- Carried on the end of an air cylinder's rod, this jaw pushes two keys forward into a workpiece's lugs. Stroke 10 mm.
- Datum: rod axis, where the rod enters the jaw's rear face.
- Rod: 9.97 mm, reaching 6 mm in, with side flats 9 mm apart and 3 mm wide, their edges bevelled by 13°, and an M5 thread inside that starts 4 mm from its end.
- A fixed tongue, 15 x 2.5 mm, runs forward with its top 27 mm up and its centre 10.5 mm to the near side. The host machine's M4 screw holds it from below, with its head 34 mm ahead of the datum when the rod is home. A plastic shoe rides on it: 18.94 mm wide, 9 mm long, underside 19.5 mm up, with a 5.1 mm peg 4 mm long below.
- Keys: 7.9 x 3 mm bars, 11 mm of each in the jaw, centred 41.5 mm up and 15 mm either side of the tongue's centre, facing back, with their outer faces 9.2 mm ahead of the datum. Each has a 5.8 mm stud, 6 mm long, crossed by a 3 mm pin 5.26 mm from the key's outer face.
- Workpiece rests 49.5 mm up.
- Load: 300 N rearward, 41.5 mm up and 33.75 mm to the near side.
- Screw heads lie 0.5 mm behind the rear face. 300 a year.

The load tilts the jaw on its rod with 300 × 53.5 mm = 16 N·m, all through 6 mm of rod. That calls for steel, so it is milled from C45 with a nickel finish.

The rod's socket is a drive fit on the round above and below, with play on the flats, which only stop rotation. Behind its 6 mm depth, 3 mm of the leg remains as a floor, through which an M5 screw draws the jaw home. Floor and walls share the tilt.

The leg is 9 mm thick and tapers toward the rod. The loaded prong is weakest where it meets the leg, 8.4 mm wide: 300 × 22 / (8.4 × 9² / 6) = 58 MPa. Above the leg, two prongs 11 mm wide leave a 19 mm fork for tongue and shoe, and a 5 mm hole in the fork's floor grips the shoe's peg.

The rod's socket, key slots and stud holes are cut in one set-up, so the keys stand true to the rod. The pin holes run right through, for a punch. They lie 0.04 mm ahead of the holes in the studs, so the pins draw the keys into their slots.

The model, in CadQuery:

```python
"""Moving jaw. The origin is where the rod enters the rear face. The socket's walls and its floor share the grip's tilting moment."""

import math
import cadquery as cq

EDGE = 0.3
DRILL_POINT = 118
ROD_D = 10
ROD_PLAY = 0.03
NOSE_L = 6  # the rod's end stands this deep in the moving jaw
ROD_AF = 9
FOOT_Z, STEP_Z, TOP_Z = 27, 37.5, 49.5  # top of the tongue, step, top of the jaw
KEY_H = 8
KEY_T = 3
KEY_PROUD = 0.3
KEY_SLOT = KEY_T - KEY_PROUD
KEY_Z = STEP_Z + KEY_H / 2
STUD_D = 6
STUD_ROOT = 0.5
STUD_DRILLED = 6.5
PIN_D, PIN_AT, PIN_CSK = 3, 5, 3.4  # spring pins through jaw and stud, flush with the top, this far from the keyed face
FORK_Y, FORK_W, FORK_GAP = -10.5, 41, 19
FORK_L, PRONG_L, LEG_T = 26.5, 17, 9
PRONG_W = (FORK_W - FORK_GAP) / 2
PRONG_YS = [FORK_Y + side * (FORK_W - PRONG_W) / 2 for side in (-1, 1)]
ARM_Z, TAPER_Z, TAPER = 19.5, 24, 30  # underside of the arms; start and angle of the leg's taper
LEG_Z, LEG_R = -6.5, 5
CLEAR_M5 = 5.5
NOSE_TIGHT, NOSE_FLAT_PLAY, NOSE_CORNER = 0.01, 0.06, 2.2  # the rod's socket: a drive fit on the round, play on the flats
PEG_D = 5
PEG_DRILLED = 5
FIXED_W = 13
UP = (True, True, False)


def turned(corners):
    """A body of revolution about z, through corners (r, z)."""
    return cq.Workplane("XZ").polyline(corners).close().revolve(360, (0, 0, 0), (0, 1, 0))


def drilled(*steps, csk=0):
    """The room of a blind hole that goes down from z = 0: steps of (diameter, depth), the last ending in the drill's point."""
    corners, top = [(0, 0)], 0
    if csk:
        top = (csk - steps[0][0]) / 2
        corners.append((csk / 2, 0))
    for d, depth in steps:
        corners += [(d / 2, -top), (d / 2, -depth)]
        top = depth
    return turned(corners + [(0, -top - d / 2 / math.tan(math.radians(DRILL_POINT / 2)))])


def fork_corners():
    """The moving jaw seen along the rod: (y, z)."""
    near, far = FORK_Y - FORK_W / 2, FORK_Y + FORK_W / 2
    toe = near + (TAPER_Z - LEG_Z) * math.tan(math.radians(TAPER))
    return [(far, TOP_Z), (near, TOP_Z), (near, TAPER_Z), (toe, LEG_Z), (far, LEG_Z)]


def key_seat():
    """What a jaw loses for one key: the slot, the stud's hole, and the pin's, which goes right through for a punch. The origin is the middle of the slot's mouth, which faces +x."""
    slot = cq.Workplane("XY").box(KEY_SLOT, FIXED_W + 1, KEY_H).translate((-KEY_SLOT / 2, 0, 0))
    stud = drilled((STUD_D, STUD_DRILLED), csk=STUD_D + 2 * STUD_ROOT)
    pin = drilled((PIN_D, TOP_Z - ARM_Z + 1), csk=PIN_CSK)
    return (
        slot
        .union(stud.rotate((0, 0, 0), (0, 1, 0), 90).translate((-KEY_SLOT, 0, 0)))
        .union(pin.translate((-PIN_AT, 0, TOP_Z - KEY_Z)))
    )


def rod_socket():
    """The rod's socket in the moving jaw: round above and below, where the tilting moment bears, and flat at the sides."""
    flats = cq.Workplane("YZ").rect(ROD_AF + NOSE_FLAT_PLAY, 2 * ROD_D).extrude(-NOSE_L)
    return (
        cq.Workplane("YZ")
        .circle((ROD_D - ROD_PLAY - NOSE_TIGHT) / 2)
        .extrude(-NOSE_L)
        .intersect(flats)
        .edges("|X")
        .fillet(NOSE_CORNER)
    )


keyed = PRONG_L - FORK_L
side = [(-FORK_L, TOP_Z), (-FORK_L, ARM_Z), (-LEG_T, ARM_Z), (-LEG_T, LEG_Z), (0, LEG_Z), (0, STEP_Z), (keyed, STEP_Z), (keyed, TOP_Z)]
gap = cq.Workplane("XY").box(2 * FORK_L, FORK_GAP, TOP_Z, centered=UP)

jaw = (
    cq.Workplane("YZ")
    .polyline(fork_corners())
    .close()
    .extrude(-FORK_L)
    .edges("|X and <Z")
    .fillet(LEG_R)
    .intersect(cq.Workplane("XZ").polyline(side).close().extrude(FORK_W, both=True))
    .cut(gap.translate((0, FORK_Y, FOOT_Z)))
)

# the outer edges of the front and the rear, and all edges of the top
jaw = (
    jaw.edges("<X or >X or >Z")
    .filter(
        lambda e: abs(e.Center().y - FORK_Y) > FORK_GAP / 2 + EDGE
        or e.Center().z < TAPER_Z
        or e.Center().z > TOP_Z - EDGE
    )
    .chamfer(EDGE)
)

# the fork goes on down, for the shoe and the head of the host's screw
jaw = jaw.cut(gap.translate((0, FORK_Y, ARM_Z)))
jaw = jaw.cut(drilled((PEG_D, PEG_DRILLED)).translate((-LEG_T / 2, FORK_Y, ARM_Z)))

# the rod's socket, its mouth chamfered, and the screw's hole through its floor
mouth = cq.selectors.BoxSelector((-EDGE, -ROD_D / 2, -ROD_D / 2), (EDGE, ROD_D / 2, ROD_D / 2))
jaw = jaw.cut(rod_socket()).edges(mouth).chamfer(EDGE)
jaw = jaw.cut(cq.Workplane("YZ").circle(CLEAR_M5 / 2).extrude(-FORK_L))

for y in PRONG_YS:
    jaw = jaw.cut(key_seat().translate((keyed, y, KEY_Z)))

result = jaw
```
